Three AA cells in a toy's back are closed off by this door, which a child must not open without a tool and which must keep its screw. From the spin axis at floor level (x right, y forward, z up), the torso's recess spans x ±24.2 and z 61.6–123.2, with 6 mm wide pockets above its top edge at x ±12, in front of y −21.1, a catching edge at x −12.5, z 57.7, y −19, and a 7.1 mm screw seat at x 15, z 59.3, y −20.3, whose hole clears the thread as far as y −15.9 and is gripped by it only in front of that. The screw has a 2.3 mm thread, 4.4 long, beyond a 1.6 mm waist of 5.6; the cells, at x 0 and ±14.8, reach back to y −24.8; and a decorative wheel brings 2 mm pegs at x ±7.4, z 84.9 and 113.7, and a 13.6 mm opening at z 99.3. Volume: 200,000 a year.

The door hooks in at the top, snaps at the bottom and is then locked by the screw. Two tabs, 5.2 mm wide and 1.2 thick, enter the pockets. A hairpin latch, 7 mm wide with legs about 1.1 mm thick, bends enough to let its 0.5 mm barb pass the edge. It holds the door while the screw is driven.

The screw's hole is 1.9 mm: smaller than the thread, larger than the waist. The thread is driven through once and then cannot fall out. The floor there is 1.2 mm thick, so the 5.6 mm waist lets all 4.4 mm of thread unscrew from the torso.

The wheel's pegs end on pads at y −25.4. They lie between neighbouring cells, where their formed heads have room. A raised hub shows through the wheel's opening.

ABS suits the springy latch and the formed joints. The wall is 1.4 mm and follows the curve of the back.

The part in CadQuery (millimetres):

```python
"""Battery door."""

import math
import cadquery as cq

THIN = 1.2  # the tabs, and the floor under the screw's head
DRAFT = 0.0175  # 1 degree
SHUT_OFF = 0.06  # 3.4 degrees, on the sides of the blocks that carry the tabs
SKIN_LEAN = 0.035  # 2 degrees at the seam of a lofted half
SKIN_RINGS = 22
FAR = 45  # past any skin
SEAM = 0.1
WELL_D = 4.8
PEG_HOLE_D = 2.1
PEG_HEAD_D = 3.4
TORSO = tuple((z, -w, w, -rear, front, n_rear, n_front) for z, w, rear, front, n_rear, n_front in (
    (42.5, 6, 5, 5, 2, 2), (44, 17, 12.5, 13, 2, 2.1), (47.5, 25, 18, 20, 2.2, 2.3), (53, 31, 22.5, 25.5, 2.5, 2.4),
    (62, 35.5, 26, 28.5, 2.7, 2.4), (72, 36.5, 27.5, 29.5, 2.9, 2.5), (80, 35.5, 28, 29.5, 3, 2.6), (90, 32, 28, 29, 3.3, 2.7),
    (100, 30, 28, 28, 3.5, 2.7), (109, 32, 27.5, 26.5, 3.3, 2.7), (117, 33.5, 26.5, 24, 3, 2.6), (124, 33, 24, 20.5, 2.7, 2.5),
    (129, 30.5, 20.5, 17, 2.5, 2.3), (132, 24.5, 17, 13, 2.2, 2.1), (134.5, 13, 9, 7, 2, 2)))
NECK_TOP = 142
DOOR_X, DOOR_Z, DOOR_PROUD = 24, (61.8, 123), 0.7
DOOR_TAB_X, DOOR_TAB_Y, DOOR_SCREW, DOOR_SEAT_Y = 12, -21, (15, 59.3), -20.3
DOOR_HOLE_D = 1.9
LATCH_X, LATCH_W, LATCH_Z, LATCH_CATCH_Y = -12.5, 7, 57.8, -19
WHEEL_Z = 99.3
WHEEL_FACE = -32.5
WHEEL_PAD_Y = -25.4
WHEEL_PEGS = ((-7.4, WHEEL_Z + 14.4), (7.4, WHEEL_Z + 14.4), (-7.4, WHEEL_Z - 14.4), (7.4, WHEEL_Z - 14.4))


def pin(x, z, y0, y1, d, draft=DRAFT):
    """A round along y that is d across at y0 and widens toward y1."""
    place = cq.Location(cq.Plane((x, y0, z), (0.6, 0, 0.8), (0, y1 - y0, 0)))
    length = abs(y1 - y0)
    if draft:
        return cq.Solid.makeCone(d / 2, d / 2 + draft * length, length).moved(place)
    return cq.Solid.makeCylinder(d / 2, length).moved(place)


def bar(xs, zs, y0, y1, draft=DRAFT):
    """A block that spans xs and zs at y0 and widens toward y1, which lies behind y0."""
    grow = draft * (y0 - y1)
    dx, dz = xs[1] - xs[0] + 2 * grow, zs[1] - zs[0] + 2 * grow
    return cq.Solid.makeWedge(dx, y0 - y1, dz, grow, grow, dx - grow, dz - grow, cq.Vector(xs[0] - grow, y1, zs[0] - grow))


def blend(rows, count):
    """Rows at even steps on smooth curves through the given ones, which never overshoot them."""
    steps = [math.hypot(b[0] - a[0], max(abs(v - u) for u, v in zip(a[1:5], b[1:5]))) for a, b in zip(rows, rows[1:])]
    rates = [[(v - u) / h for u, v in zip(a, b)] for a, b, h in zip(rows, rows[1:], steps)]
    slopes = [rates[0], *([2 * p * q / (p + q) if p * q > 0 else 0 for p, q in zip(a, b)] for a, b in zip(rates, rates[1:])), rates[-1]]
    out = []
    for i in range(count):
        s, k = i * sum(steps) / (count - 1), 0
        while k < len(steps) - 1 and s > steps[k]:
            s, k = s - steps[k], k + 1
        t, h = s / steps[k], steps[k]
        out.append([(1 + 2 * t) * (1 - t) ** 2 * a + t * (1 - t) ** 2 * h * p + t * t * (3 - 2 * t) * b + t * t * (t - 1) * h * q
                    for a, b, p, q in zip(rows[k], rows[k + 1], slopes[k], slopes[k + 1])])
    return out


def on_row(row, angle):
    """A point of the rear half of the section (z, x0, x1, y0, y1, n behind, n in front); n is 2 for an ellipse and more for a fuller one. The half leans in by its draft."""
    z, x0, x1, y0, _, n, _ = row
    c, s = math.cos(math.radians(angle)), math.sin(math.radians(angle))
    r = (abs(c) ** n + abs(s) ** n) ** (-1 / n)
    y = y0 * r * s
    return cq.Vector((x0 + x1) / 2 + ((x1 - x0) / 2 + SKIN_LEAN * y) * r * c, y, z)


def skin(rows, depth=0.0):
    """The solid that lies depth under the rear half of a lofted skin, which runs a little past y = 0."""
    rings, wires = blend(rows, SKIN_RINGS), []
    for k, row in enumerate(rings):
        points = []
        for a in range(-15, 196, 15):
            around = on_row(row, a + 1) - on_row(row, a - 1)
            along = on_row(rings[min(k + 1, SKIN_RINGS - 1)], a) - on_row(rings[max(k - 1, 0)], a)
            points.append(on_row(row, a) + around.cross(along).normalized() * depth)
        if k in (0, SKIN_RINGS - 1):
            level = sum(p.z for p in points) / len(points)
            points = [cq.Vector(p.x, p.y, level) for p in points]
        curve = cq.Edge.makeSpline(points, parameters=list(range(len(points))))
        wires.append(cq.Wire.assembleEdges([curve, cq.Edge.makeLine(points[-1], points[0])]))
    return cq.Solid.makeLoft(wires)


def latch():
    """A hairpin spring with a barb that catches under the torso's edge."""
    z0, z1, y = LATCH_Z, DOOR_Z[0] + 0.5, LATCH_CATCH_Y
    return (
        cq.Workplane("YZ", origin=(LATCH_X, 0, 0))
        .moveTo(-14.5, z1 - 0.15)
        .lineTo(-25.6, z1)
        .lineTo(-25.6, z1 - 1.1)
        .lineTo(-14.5, z1 - 1.25)
        .threePointArc((-13.5, (z0 + z1) / 2), (-14.5, z0 + 1.25))
        .lineTo(-25, z0 + 1.1)
        .lineTo(-25, z0 + 0.1)
        .lineTo(y + SEAM, z0)
        .lineTo(y + SEAM, z0 - 0.5)
        .lineTo(y + 0.6, z0 - 0.5)
        .lineTo(y + 2.6, z0 + 0.1)
        .lineTo(-14.5, z0 + 0.15)
        .threePointArc((-12.4, (z0 + z1) / 2), (-14.5, z1 - 0.15))
        .close()
        .extrude(LATCH_W / 2, both=True)
    )


def door_form(depth):
    return cq.Workplane(obj=skin(TORSO, depth - DOOR_PROUD)).union(
        pin(0, WHEEL_Z, WHEEL_FACE + 1.5 + depth, -20, 13.2 - 2 * depth))


def door_tab_roots(z0, z1):
    """The blocks under the door's top edge that carry its tabs."""
    return [bar((x - 2.6, x + 2.6), (z0, z1), DOOR_TAB_Y + THIN, -FAR, SHUT_OFF) for x in (DOOR_TAB_X, -DOOR_TAB_X)]


outline = (
    cq.Workplane("XZ", origin=(0, -12, sum(DOOR_Z) / 2))
    .rect(2 * DOOR_X, DOOR_Z[1] - DOOR_Z[0])
    .extrude(FAR - 12)
    .edges("|Y")
    .fillet(1.5)
    .union(cq.Workplane("XZ", origin=(0, -12, 0)).moveTo(*DOOR_SCREW).circle(3.4).extrude(FAR - 12))
)
inside = [pin(*DOOR_SCREW, DOOR_SEAT_Y, -FAR, 6.5), *(pin(x, z, WHEEL_PAD_Y, -FAR, PEG_HEAD_D + 0.8) for x, z in WHEEL_PEGS),
          *door_tab_roots(DOOR_Z[1] - 2.1, DOOR_Z[1] + 1)]
hollow = door_form(2 * DOOR_PROUD)
for block in inside:
    hollow = hollow.cut(block)

door = door_form(0).intersect(outline).cut(hollow)
for x in (DOOR_TAB_X, -DOOR_TAB_X):
    door = door.union(bar((x - 2.6, x + 2.6), (DOOR_Z[1] - 1, DOOR_Z[1] + 1.8), DOOR_TAB_Y + THIN, DOOR_TAB_Y, 0))
door = door.cut(bar((-FAR, FAR), (DOOR_Z[1], NECK_TOP), DOOR_TAB_Y, -FAR))  # draft of the top edge
door = door.union(latch())

# the white hub of the wheel
dome = cq.Edge.makeThreePointArc(cq.Vector(2, -0.4), cq.Vector(1.1, -1), cq.Vector(0, -1.2))
hub = (
    cq.Workplane("XY", origin=(0, WHEEL_FACE + 1.5, WHEEL_Z))
    .moveTo(0, 0)
    .lineTo(4.4, 0)
    .lineTo(4.1, -0.5)
    .lineTo(2.2, -0.5)
    .lineTo(2, -0.4)
    .spline([(p.x, p.y) for p in dome.positions([k / 6 for k in range(1, 7)])], includeCurrent=True)
    .close()
    .revolve(360, (0, 0), (0, 1))
)
door = door.union(hub)
for x in (4.7, -4.7):
    door = door.union(pin(x, WHEEL_Z, WHEEL_FACE + 1.5, WHEEL_FACE + 0.5, 3.4, -0.5))

for x, z in WHEEL_PEGS:
    door = door.cut(pin(x, z, WHEEL_PAD_Y + 1, -FAR, PEG_HOLE_D - 2 * DRAFT))
door = door.cut(pin(*DOOR_SCREW, DOOR_SEAT_Y - THIN, -FAR, WELL_D - 0.2))
door = door.cut(pin(*DOOR_SCREW, DOOR_SEAT_Y + 1, -FAR, DOOR_HOLE_D, 0))

result = door
```
